A sheet-metal chassis, 14 kg with its electronics, stands upright in a housing, its centre of mass 400 mm above the floor. Two posts hold it, one inside each end flange, and must stop it from swaying sideways, square to its web, in jolts of 3 g. Each flange offers 39 mm of width beside the web, with an inside bend radius of 4 mm. It is drilled for M5 x 12 screws on the post's centre line, 35 and 135 mm above the floor. From below, two M6 screws 19 mm apart, in line with that width, come 13 mm up through the floor. The housing is dry inside. 120 posts are needed yearly.

Sideways the chassis pushes with 14 x 29.4 = 412 N, half on each post, so the foot sees 206 N x 0.4 m = 82 N·m. The post should therefore be widest in that direction. Beside the bend there is 39 - 4 = 35 mm, and I use all of it: a 35 x 20 mm bar of 6061-T6, 150 mm long. At the tapped foot that gives about 22 MPa. One M6 screw, 27 mm from the far edge, would pull 82 / 0.027 = 3 kN, which it holds with 13 mm of thread in the aluminium.

A flat bar needs only sawing, drilling and tapping in a jig. The two M6 threads in the foot are 15 mm deep, so the screws don't bottom. The M5 threads go right through the 20 mm thickness, so only the two blind holes in the foot have to be cleared of chips.

The part in CadQuery (millimetres):

```python
"""Chassis post. Is screwed through the floor to a steel bar below it, inside an end flange of the chassis, and takes its sway."""

import math
import cadquery as cq

SIDES = (1, -1)
PITCH = {3: 0.5, 4: 0.7, 5: 0.8, 6: 1, 8: 1.25, 10: 1.5, 12: 1.75}
POST, POST_SCREW_X, POST_SCREW_ZS, POST_THREAD = (35, 20, 150), 9.5, (35, 135), 15


def blind_hole(d, depth, core, run_out, point=140):
    """Tapped or reamed to depth, with the drill's core and point below."""
    end = depth + run_out
    tip = end + core / 2 / math.tan(math.radians(point / 2))
    return (
        cq.Workplane("XZ")
        .polyline([(0, 0), (d / 2, 0), (d / 2, depth), (core / 2, depth), (core / 2, end), (0, tip)])
        .close()
        .revolve(360, (0, 0, 0), (0, 1, 0))
    )


def tapped_hole(d, depth):
    return blind_hole(d, depth, d - PITCH[d], 3 * PITCH[d])


post = cq.Workplane("XY").box(*POST, centered=(True, True, False))
for s in SIDES:
    post = post.cut(tapped_hole(6, POST_THREAD).translate((s * POST_SCREW_X, 0, 0)))
post = post.cut(
    cq.Workplane("XZ")
    .pushPoints([(0, z) for z in POST_SCREW_ZS])
    .circle(5 / 2)
    .extrude(POST[1], both=True)
)

result = post
```
